The underside of each end of a robot's hull needs a removable skin. Lengths run from the hull's middle, heights from its underside. Two 8 mm side plates, 228 mm apart over their outer faces, have M3 threads in their lower edges, 109 mm from the centreline, at 85, 127 and 198 mm. The hull's outside is flat below, with a 45-degree corner that cuts off 25 mm, then an upright end face at 237 mm; the plates' edges follow it, further in by at least the skin's thickness. A bar behind that face has M3 threads 30 and 100 mm to each side of the centreline, at a height of 35.5. The skin meets a floor plate at 75 mm and an upper skin at a height of 43.2. The robot slides over rubble and may rest its 320 N on the skin's middle, so no screw head may catch. Ten a year.

One sheet with two 45-degree bends closes floor, corner and end face without a joint where rubble strikes first. I take 5052-H32, which folds to an inside radius of 2.5 mm without cracking. Laser and press brake need no tool of their own for ten pieces a year.

The thickness comes from resting on a stone. Taken as a strip 136 mm wide between the screw rows, 218 mm apart, the flat sees 320 x 218 / 4 = 17.4 N m, or 123 MPa at 2.5 mm. A 2 mm sheet would reach 192 MPa, about its yield. The M3 heads sink 1.7 mm to lie flush, and the thicker sheet leaves 0.8 mm under them instead of 0.3.

Ten countersunk screws hold it, six into the side plates and four into the end bar. The edges stop 0.4 mm short of the floor plate and the upper skin, so the cover drops away without binding. It is anodised red.

CAD program (FreeCAD, mm):

```python
"""Lower cover, drawn at the front end: y runs to the rear from the hull's middle, so the cover lies at negative y.
z = 0 lies 22 below the hull's underside."""

import math
import FreeCAD as App
import Part
from FreeCAD import Vector

CLEAR = {3: 3.4}
SINK = {3: 6.8}  # countersinks for ISO 10642
HULL_L, HULL_W, HULL_BOTTOM, HULL_TOP = 474, 228, 22, 108
NOSE_CHAMFER = 25
SHEET, BEND_R = 2.5, 2.5
SEAM_Z = (HULL_BOTTOM + HULL_TOP) / 2
SEAM_GAP = 0.4
WALL = 8
WALL_X = HULL_W / 2 - WALL  # inner face of a side plate
EDGE_X = WALL_X + 3  # line of the deck and floor screws
COVER_SCREWS_Y = (127, 198)
LOWER_SCREWS_Y = (85, *COVER_SCREWS_Y)
BELLY_L = 150
NOSE_SCREWS_X, NOSE_SCREW_RISE = (-100, -30, 30, 100), 7.5


def countersink(shape, places, d, depth):
    """Cut countersunk holes; each place is a point on the skin and the direction into the sheet."""
    for at, way in places:
        shape = shape.cut(Part.makeCylinder(CLEAR[d] / 2, depth, at, way))
        shape = shape.cut(Part.makeCone(SINK[d] / 2, CLEAR[d] / 2, (SINK[d] - CLEAR[d]) / 2, at, way))
    return shape


def hull_corner(inset):
    """(|y|, z) of the upper chamfer's two ends, inset from the skin."""
    slide = inset * math.tan(math.radians(22.5))
    return [(HULL_L / 2 - inset, HULL_TOP - NOSE_CHAMFER - slide), (HULL_L / 2 - NOSE_CHAMFER - slide, HULL_TOP - inset)]


def lower_line(inset):
    """Line (y, z) of the lower skin from the belly up to the seam, inset from the skin, with sharp corners."""
    nose, deck = hull_corner(inset)
    upper = [deck, nose, (nose[0], SEAM_Z + SEAM_GAP / 2)]
    return [(-BELLY_L / 2 - SEAM_GAP, HULL_BOTTOM + inset)] + [(-y, 2 * SEAM_Z - z) for y, z in upper]


def bent_sheet():
    """The sheet across the hull's width, with its bends rounded."""
    outline = lower_line(0) + lower_line(SHEET)[::-1]
    points = [Vector(-HULL_W / 2, y, z) for y, z in outline]
    section = Part.Face(Part.makePolygon(points + points[:1]))
    sheet = section.extrude(Vector(HULL_W, 0, 0))
    for inset, radius in ((0, BEND_R + SHEET), (SHEET, BEND_R)):
        corners = [Vector(0, y, z) for y, z in lower_line(inset)[1:3]]
        bends = [e for e in sheet.Edges if any(e.CenterOfMass.distanceToPoint(c) < 0.01 for c in corners)]
        sheet = sheet.makeFillet(radius, bends)
    return sheet


FLOOR_SCREWS = [(Vector(x * EDGE_X, -y, HULL_BOTTOM), Vector(0, 0, 1)) for x in (-1, 1) for y in LOWER_SCREWS_Y]
NOSE_SCREWS = [(Vector(x, -HULL_L / 2, SEAM_Z - NOSE_SCREW_RISE), Vector(0, 1, 0)) for x in NOSE_SCREWS_X]
LOWER_SCREWS = FLOOR_SCREWS + NOSE_SCREWS

cover = countersink(bent_sheet(), LOWER_SCREWS, 3, SHEET)

result = cover
Part.show(result)
```
